Under the top panel of an outdoor instrument, this part turns finger presses into switch clicks, passes the light of two lamps and keeps rain off the circuit board.

Positions from the centre plane (x), rearward (y) and from the ground (z), mm:
- Panel: underside z 107.5, top z 110, with a 0.175 film on it.
- Key windows: 10.2 x 8.2 at (±50,−49); 9.2 x 9.2 at (−37,−44); 11.2 x 8.2 at (37,−43.5) and (±23.5,−49). Corner radius 4.5 at (−37,−44), 4 at (37,−43.5), 1.6 at the others.
- Lamp windows: 6.7 x 3.6 at (±6,−49.5), corner radius 1.1.
- Board: top z 103.5, with a switch 2.5 high under each key and lamps no higher.
- Panel bosses 4.6 across pass through at (±14,−43) and (±48.5,−40.7); others, 6.4 across, stand at (±55.2,−35).
- Panel's front wall: y −55.5, meeting the underside in a radius of 1.25.

Keys must be felt through gloves. 3,000 a year.

Six keys, two light windows and a rain cover in one piece call for silicone, pressed in a two-plate mould. It stays flexible in the cold and lets light through.

The mat is 4.2 thick in a space of 4 between panel and board, so it can't shift. Round each key it thins to a web 0.5 thick and 1.2 wide, which lets the key sink. The web is unbroken, so water that runs in past a key can't go through it. Nor may it creep sideways: with a mat only as thick as its space, nothing would press it to the panel, and water could reach the boss holes and the mat's edge, and then the board. So the face that rests on the board is moulded 0.2 lower, and the board squeezes the mat by 5% against the panel.

Each key is 0.2 smaller than its window on every side and stands 0.7 above the panel, which is 0.5 above the film, where a glove finds it. Below it a 4 mm plunger ends 0.15 above the switch, so no switch is held down at rest. I expect a click at about 2.6 N, to be tested. That holds only if air can leave the pocket under the key. Shut in by the board, it would be squeezed by a tenth at a press of 0.4, and 10 kPa on some 100 mm² would add 1 N. So each key's pocket has a groove 1 wide and 0.5 deep in the mat's underside, running to the rear edge clear of the boss holes.

The lamp windows are solid silicone, flush with the film, over pockets 2.7 high, 2.5 once the mat is squeezed. Holes of 4.7 pass the four screw bosses, and the rear corners are cut back round the larger ones.

CAD program (FreeCAD, mm):

```python
"""Key mat. Each key hangs on a thin web, 0.15 over its switch, and should click at about 2.6 N; a groove lets the air out of its pocket."""

import math

import FreeCAD as App
import Part
from FreeCAD import Vector

DRAFT = 1
REAR = 63
NECK = 93.5
DECK_Z = 110
DECK_X, DECK_FRONT, SKIN = 62.5, -58.2, 2.5
UNDER_DECK = DECK_Z - SKIN
SMALL_BOSS = 4.6
KEYS = [(-50, -49, 10, 8, 1.5), (-37, -44, 9, 9, 4.4), (-23.5, -49, 11, 8, 1.5), (23.5, -49, 11, 8, 1.5), (37, -43.5, 11, 8, 3.9), (50, -49, 10, 8, 1.5)]
LAMPS = [(-6, -49.5, 6.5, 3.4, 1), (6, -49.5, 6.5, 3.4, 1)]
FILM_T = 0.175
KEY_EDGE, KEY_BOARD_Z, KEY_SCREWS = [(57.5, -55.2), (57.5, -39), (53, -39), (51, -37)], 103.5, [(14, -43), (48.5, -40.7)]
SWITCH_H, KEY_WEB, WEB_W = 2.5, 0.5, 1.2
KEY_PROUD = 0.7
MAT_Z = KEY_BOARD_Z - 0.2  # underside as moulded; the board squeezes it up to KEY_BOARD_Z
VENTS, VENT_W, VENT_H = [(23.5, -41), (37, -41), (52.5, -41)], 1, 0.5  # grooves from the keys' pockets to the rear edge


def posts(places, d, z0, z1):
    return [Part.makeCylinder(d / 2, z1 - z0, Vector(x, y, z0)) for x, y in places]


def both(points):
    """Points of the right half, and their mirror images."""
    return [*points, *((-x, y) for x, y in points[::-1])]


def polygon(points, z):
    return Part.makePolygon([Vector(x, y, z) for x, y in [*points, points[0]]])


def deck_room():
    x, y0, y1 = DECK_X - SKIN, DECK_FRONT + SKIN, REAR - SKIN
    inset = (UNDER_DECK - NECK) * math.tan(math.radians(DRAFT))
    bottom = polygon(both([(x, y0), (x, y1)]), NECK)
    top = polygon(both([(x - inset, y0 + inset), (x - inset, y1 - inset)]), UNDER_DECK)
    room = Part.makeLoft([bottom, top], True, True)
    return room.makeFillet(SKIN / 2, [e for e in room.Edges if e.BoundBox.ZMax > NECK + 1])


def rounded_rect(x, y, w, d, r, z):
    a, b = w / 2 - r, d / 2 - r
    arcs = [
        Part.makeCircle(r, Vector(x + i * a, y + j * b, z), Vector(0, 0, 1), start, start + 90)
        for i, j, start in [(1, 1, 0), (-1, 1, 90), (-1, -1, 180), (1, -1, 270)]
    ]
    edges = []
    for arc, following in zip(arcs, arcs[1:] + arcs[:1]):
        edges += [arc, Part.makeLine(arc.Vertexes[-1].Point, following.Vertexes[0].Point)]
    return Part.Wire(edges)


def key_shapes(keys, grow, z0, z1, taper=0):
    shapes = []
    top_grow = grow - (z1 - z0) * math.tan(math.radians(taper))
    for x, y, w, d, r in keys:
        outlines = [rounded_rect(x, y, w + 2 * g, d + 2 * g, r + g, z) for g, z in [(grow, z0), (top_grow, z1)]]
        shapes.append(Part.makeLoft(outlines, True, True))
    return shapes


mat = Part.Face(polygon(both(KEY_EDGE), MAT_Z)).extrude(Vector(0, 0, UNDER_DECK - MAT_Z))
mat = mat.makeFillet(1, [e for e in mat.Edges if e.BoundBox.ZLength > 1])
mat = mat.common(deck_room())

mat = mat.cut(key_shapes(KEYS, WEB_W - 0.1, MAT_Z, UNDER_DECK - KEY_WEB))
mat = mat.cut(key_shapes(LAMPS, 0, MAT_Z, KEY_BOARD_Z + SWITCH_H))
mat = mat.fuse(posts([key[:2] for key in KEYS], 4, KEY_BOARD_Z + SWITCH_H + 0.15, UNDER_DECK))
mat = mat.fuse(key_shapes(KEYS, -0.1, UNDER_DECK, DECK_Z + KEY_PROUD, DRAFT))
mat = mat.fuse(key_shapes(LAMPS, -0.15, UNDER_DECK, DECK_Z + FILM_T, DRAFT))
mat = mat.cut(posts(both(KEY_SCREWS), SMALL_BOSS + 0.1, MAT_Z, UNDER_DECK))
mat = mat.cut([Part.makeBox(VENT_W, 10, VENT_H, Vector(x - VENT_W / 2, y - 5, MAT_Z)) for x, y in both(VENTS)])

result = mat.removeSplitter()
Part.show(result)
```
